A press must make one stroke per trip, even if the operator holds the lever down. A cam on the shaft therefore pushes the trip hook aside early in each turn. Please design that cam; we build 200 presses a year.

Seen from the front the shaft turns clockwise at 224 rpm. Positions are from its axis, at rest:
- The hook's shoe, 16 mm round and 9.8 thick, waits at the lower left, its near side at radius 62 with the lever down. It must be out at 75 or more by 120 degrees of turn. Its spring presses with a little over 100 N.
- The cam sits on a 120 mm drum, on a flat floor that faces the rear, under a step that lies 14 below the axis.
- The floor has M5 threads 35 and 48 right, 22 below. A 10 mm pin stands 32.8 right, 34.7 below.
- A spring needs the room up to 18 right.
- A key's tail sweeps past 11 mm above the floor.

2,000 strokes a day, dry.

The shoe has to be moved 13 mm or more without a hard knock. The track is an arc of 50 mm radius whose centre lies 26 mm off the shaft's axis. It starts at radius 61, inside the waiting shoe's 62, so the shoe meets a slope and no step. It ends at 76, and that crest passes the shoe after about 118 degrees.

The cam is 10 mm thick, just wider than the shoe, and leaves 1 mm under the key's tail. Its two M5 screws are countersunk. Its straight upper edge bears on the drum's step. Part of the shoe's push goes into that step, which relieves the screws. The inner edge lies 23 mm right of the axis, 5 clear of the spring. An 11 mm hole lets the 10 mm pin through without fixing the cam twice.

The shoe rubs on it at every stroke, so I use C45, laser cut with stock, milled to its outline and hardened.

CAD program (build123d, mm):

```python
"""Knock-off cam."""

import math
from build123d import *

def polar(r, angle, about=(0, 0)):
    return about[0] + r * math.cos(math.radians(angle)), about[1] + r * math.sin(math.radians(angle))


def swung(point, angle, about=(0, 0)):
    """A point that is given from `about`, turned anticlockwise round it."""
    return polar(point[1], angle + 90, polar(point[0], angle, about))


CLEARANCE, SUNK_HEAD = {4: 4.5, 5: 5.5, 6: 6.6, 8: 9, 16: 17.5, 20: 22}, 2.24  # ISO 273 holes; an ISO 10642 head, in diameters
CLUTCH_SEAT_D = 55
ROLL_OVER = 7
ROLL_AT = (0, -CLUTCH_SEAT_D / 2)
ROLL_TAIL = [(-6, -7), (12.2, -31, 8), (16.9, -47.5, 1), (25, -40, 3), (27, -26, 15), (9, 2)]  # from the key's axis; its end is backed off, so that a latch that meets it rolls the key in
DRUM_POCKET_Z = -14
KEY_BUFFER_D = 24
BUFFER_PIN_HOLE = 11
CAM_AT, CAM_D, CAM_ROOT_X, CAM_CORNER_R, CAM_T = polar(26, -10), 100, 23, 4, 10  # its track is an arc off the shaft's axis
CAM_SCREWS = [(35, -22), (48, -22)]
CAM_SCREW_M = 5
Y = Vector(0, 1, 0)


def rod(at, way, d, length):
    return Solid.make_cylinder(d / 2, length, Plane(origin=at, z_dir=way))


def cut(*tools):
    add(list(tools), mode=Mode.SUBTRACT)


def drill(at, way, d, depth):
    cut(rod(at, way, d, depth))


def countersink(at, way, d, depth):
    """A through hole for an ISO 10642 screw."""
    drill(at, way, CLEARANCE[d], depth)
    cut(Solid.make_cone(SUNK_HEAD * d / 2, 0, SUNK_HEAD * d / 2, Plane(origin=at, z_dir=way)))


def beside(a, b, share, distance):
    """The point at a distance to the right of the line from a to b."""
    return swung((share * math.dist(a[:2], b[:2]), -distance), math.degrees(math.atan2(b[1] - a[1], b[0] - a[0])), a)


KEY_BUFFER = swung(beside(*ROLL_TAIL[4:], 0.3, KEY_BUFFER_D / 2), ROLL_OVER, ROLL_AT)

with BuildPart() as cam:
    with BuildSketch(Plane.XZ) as side:
        with Locations(CAM_AT):
            Circle(CAM_D / 2)
        with Locations((CAM_ROOT_X, DRUM_POCKET_Z)):
            Rectangle(CAM_D, CAM_D, align=(Align.MIN, Align.MAX), mode=Mode.INTERSECT)  # it bears on the step of the brake drum
        fillet(side.vertices(), CAM_CORNER_R)
        with Locations(KEY_BUFFER):
            Circle(BUFFER_PIN_HOLE / 2, mode=Mode.SUBTRACT)
    extrude(amount=-CAM_T)
    for x, z in CAM_SCREWS:
        countersink((x, CAM_T, z), -Y, CAM_SCREW_M, CAM_T)

result = cam.part
```
